The last gear pair of a robot wrist turns the torch. Design the small gear.

It runs with a 78-tooth spur gear, module 1, pressure angle 20°, at a centre distance of 48 mm. From the gearbox's front face, that gear's teeth lie between 1.5 and 9.5 mm. The gearbox shaft is Ø8 and ends at 16.5 mm; its 2 x 2 key runs from 1.5 to 15.5 mm, with its top 4.8 mm from the axis.

Room: 16 mm radius round the shaft up to 5 mm from the gearbox, where screw heads stand. Beyond 12 mm, a fixed ring beside the shaft leaves 8.2 mm radius.

Peak torque is 5.1 N m, either way, at up to 433 rpm, in grease. Play at the torch shows in the weld, so this gear may add no more than 0.03 mm of backlash. It must not creep along the shaft. 400 a year.

Centre distance fixes the teeth: 2 x 48 - 78 = 18 at module 1, just enough to avoid undercut at 20°. The pitch radius is 9 mm, so the tooth force is 5.1 / 0.009 = 567 N. Over the 8 mm mesh, with a form factor of 0.31, that bends the root at about 230 MPa. The flanks press on each other with about 1050 MPa, far too much for soft steel, so I use 16MnCr5, turned, hobbed and then case-hardened to 60 HRC.

The face is 9 mm wide, half a millimetre over the mating gear at each end, so a small axial error costs no contact. Teeth are thinned by 0.02 mm, and the pair is lapped together.

The hub is Ø15, just under the 15.5 mm root circle, so the hob can run out over it, and it clears the fixed ring beside it by 0.7 mm. The keyway's top lies 5 mm from the axis, leaving 2.75 mm below the tooth roots. An M3 set screw in the hub presses on the key and stops the gear from creeping.

The model, in CadQuery:

```python
"""J6 pinion, the small gear. z runs outward along the shaft; the gearbox's front face is at z = 58.5."""

import math
import cadquery as cq

KEYWAY = {2: 1, 5: 2.3, 6: 2.8}  # DIN 6885: width, depth in the hub
WRIST_KEY = 2
MODULE, TEETH, BACKLASH = 1, 18, 0.02
Z0, Z1 = 59.5, 68.5  # the toothed length
HUB_R, HUB_TOP = 7.5, 75
BORE_R = 4
LOCK_D, LOCK_DEPTH, LOCK_Z = 3, 4, 72  # tapped M3, into the keyway


def flank(r):
    """Half the angle that an involute tooth of 20 degrees takes up at the radius r."""
    pitch, pressure = MODULE * TEETH / 2, math.radians(20)
    roll = math.acos(min(pitch * math.cos(pressure) / r, 1))
    return (math.pi * MODULE / 2 - BACKLASH) / (2 * pitch) + math.tan(pressure) - pressure - math.tan(roll) + roll


def toothed():
    """The outline of a spur gear, with a tooth on +x."""
    pitch = MODULE * TEETH / 2
    root, tip = pitch - 1.25 * MODULE, pitch + MODULE
    low = max(pitch * math.cos(math.radians(20)), root + 0.25 * MODULE)
    step = 2 * math.pi / TEETH
    half = [(root, flank(low) + 0.2 * MODULE / root), *((r, flank(r)) for r in (low, (low + tip) / 2, tip))]
    profile = cq.Workplane("XY", origin=(0, 0, Z0))
    for k in range(TEETH):
        spots = [*((r, k * step - a) for r, a in half), *((r, k * step + a) for r, a in half[::-1])]
        p = [(r * math.cos(a), r * math.sin(a)) for r, a in spots]
        profile = profile.lineTo(*p[0]) if k else profile.moveTo(*p[0])
        profile = (
            profile.lineTo(*p[1])
            .threePointArc(p[2], p[3])
            .lineTo(*p[4])
            .threePointArc(p[5], p[6])
            .lineTo(*p[7])
        )
    return profile.close()


hub = cq.Workplane("XY", origin=(0, 0, Z0)).circle(HUB_R).extrude(HUB_TOP - Z0)
bore = cq.Workplane("XY", origin=(0, 0, Z0 - 1)).circle(BORE_R).extrude(HUB_TOP - Z0 + 2)

# The keyway is on +x.
keyway = cq.Workplane("XY", origin=(0, 0, Z0 - 1)).box(
    BORE_R + KEYWAY[WRIST_KEY], WRIST_KEY, HUB_TOP - Z0 + 2, centered=(False, True, False)
)
lock = (
    cq.Workplane("YZ", origin=(HUB_R - LOCK_DEPTH, 0, LOCK_Z))
    .circle(LOCK_D / 2)
    .extrude(LOCK_DEPTH + 0.3)
)

result = toothed().extrude(Z1 - Z0).union(hub).cut(bore).cut(keyway).cut(lock)
```
